A roll joint turns in two 6805 bearings, 25 x 37 x 7 mm, one at each end wall of a plywood cage. This part seats a bearing on its wall. Both ends should use the same part, facing each other.

From the wall's face, on the roll axis:
- Wall: M3 screws reaching 3.2 mm past the face, at 25 mm radius, at 60°, 180° and 300°; 3 mm dowels at 120° and 240°.
- A turning sleeve, 36 mm across, begins 11 mm from the wall.
- At one end a wave spring, 36.5 x 31 mm and 1 mm high when fitted, lies behind the bearing.
- The outer ring must slide in its seat; only that ring may touch the part.
- Radial load: up to 175 N.
- Needed: eight a year.

The seat must be round and square to the wall, so this is a turned part. Cup, seat and flange are cut in one chucking; then it is parted off and its wall side faced. I use 6061-T6, anodised.

The seat is 37.02 mm, so the outer ring slides and the wave spring can push it. It is 8 mm deep over a 1 mm floor. Spring and bearing together fill it exactly, and the bearing alone fits at the other end. The floor has a 34 mm opening, so it touches only the outer ring. At 9 mm overall, the housing stays 2 mm short of the sleeve.

The cup is 42 mm outside, with 2.5 mm of wall. A 58 mm flange, 3 mm thick, takes the M3 threads and two dowel holes reamed to 2.98 mm for a press fit. The hole pattern is symmetrical about the horizontal, so one part serves both walls. Chamfers of 0.5 mm lead the bearing in.

CAD program (CadQuery, mm):

```python
"""Bearing housing."""

from math import cos, radians, sin
import cadquery as cq

BEARING_OD = 37
FLANGE_D, FLANGE_T, CUP_D, CUP_H, SHOULDER_D, FLANGE_R = 58, 3, 42, 9, 34, 25
HOUSING_SEAT = BEARING_OD + 0.02
SEAT_FLOOR = 1
FLANGE_ANGLES, DOWEL_ANGLES = (60, 180, 300), (120, 240)
DOWEL_D = 3
DOWEL_TIGHT = 0.02
EDGE = 0.5                                                              # lead-in chamfers


def polar(r, angle):
    return r * cos(radians(angle)), r * sin(radians(angle))


DOWELS = [polar(FLANGE_R, a) for a in DOWEL_ANGLES]


def make_bearing_housing():
    return (
        cq.Workplane("XZ")
        .polyline([
            (SHOULDER_D / 2, 0), (FLANGE_D / 2, 0), (FLANGE_D / 2, FLANGE_T), (CUP_D / 2, FLANGE_T),
            (CUP_D / 2, CUP_H - EDGE), (CUP_D / 2 - EDGE, CUP_H),
            (HOUSING_SEAT / 2 + EDGE, CUP_H), (HOUSING_SEAT / 2, CUP_H - EDGE),
            (HOUSING_SEAT / 2, SEAT_FLOOR), (SHOULDER_D / 2, SEAT_FLOOR),
        ])
        .close()
        .revolve(360, (0, 0), (0, 1))
        .copyWorkplane(cq.Workplane("XY"))
        .pushPoints([polar(FLANGE_R, a) for a in FLANGE_ANGLES])
        .circle(3 / 2)
        .cutBlind(FLANGE_T)
        .copyWorkplane(cq.Workplane("XY"))
        .pushPoints(DOWELS)
        .circle((DOWEL_D - DOWEL_TIGHT) / 2)
        .cutBlind(FLANGE_T)
    )


result = make_bearing_housing()
```
